A press head is hinged at the back, and rising dough tries to tip it open. One of these hangs from each end of its hinge bar and carries a roller that runs behind a fixed track. Positions are from the hinge axis.

- Hinge bar: stainless, 40 × 12 mm; its end spans 27.5 mm in front to 12.5 mm behind the axis, ±6 mm in height. The carriage's cheek is 10.5 mm beyond the bar's end, and on one side of the machine a washer, 36 mm across and 2.5 mm thick, goes between and must bear on the lever all round.
- Hinge screw: M8, entering from outside. Its thread is 13 mm long; the bar's end has a hole on the axis, 8.5 mm wide and 10 mm deep, for the tip and the tap.
- Roller: M6 screw, 23 mm in front, 125 mm below; pushed backward with 816 N.
- Balance spring post: M6, 21.2 mm behind and above; pull 164 N.
- Levelling screw, M6, pushes forward 40 mm behind, 48 mm below.
- A switch roller is pressed 11.7 mm behind, 104 mm below, by an edge 30° off upright, its foot forward.
- Oil and steam. 600 a year.

The 10.5 mm space less the washer leaves 8 mm, so the lever is 8 mm plate. It is 304, like the bar it is welded to, and laser cut. Its threads are cut after welding, with both levers in line, because the two hinge screws must share one axis.

Below the bar the lever is 72 mm wide. There the roller's push gives 816 N × 119 mm = 97 N·m, and 97,000 / 6912 mm³ = 14 MPa. Strength is no concern; the width is for stiffness, since any bending lets the head lift.

The back edge stands upright 40 mm behind the axis, where the levelling screw bears. From 55 mm down it rakes forward at 30°, which gives the switch its edge and narrows the foot to 24 mm round the roller's screw. The top reaches 30 mm above the axis to hold the spring post. Corners are rounded 8 mm.

The part in OpenSCAD (millimetres):

```openscad
// Lock lever. Hangs from the hinge bar; below the top of the stroke its roller runs behind the track and holds the head level.

$fn = 96;

LEVER_T = 8;
WASHER_D = 36;
LEVER_L = 138;
LEVER_FRONT = -32;
LEVER_HEEL = [40, -55];
LEVER_RAKE = 30;
LEVER_FILLET = 8;
ROLLER_AT = [-23, -125];
CRANK_R = 30;
CRANK_ANGLE = 45;
CRANK_AT = CRANK_R * [cos(CRANK_ANGLE), sin(CRANK_ANGLE)];

toe = LEVER_HEEL[0] - (LEVER_L + LEVER_HEEL[1]) * tan(LEVER_RAKE);

module lever() {
    linear_extrude(LEVER_T)
        difference() {
            offset(r = LEVER_FILLET)
                offset(delta = -LEVER_FILLET)
                    polygon([
                        [LEVER_FRONT, WASHER_D / 2],
                        [LEVER_FRONT, -LEVER_L],
                        [toe, -LEVER_L],
                        LEVER_HEEL,
                        [LEVER_HEEL[0], CRANK_R],
                        [10, CRANK_R],
                    ]);
            circle(d = 8);
            for (p = [ROLLER_AT, CRANK_AT])
                translate(p)
                    circle(d = 6);
        }
}

lever();
```
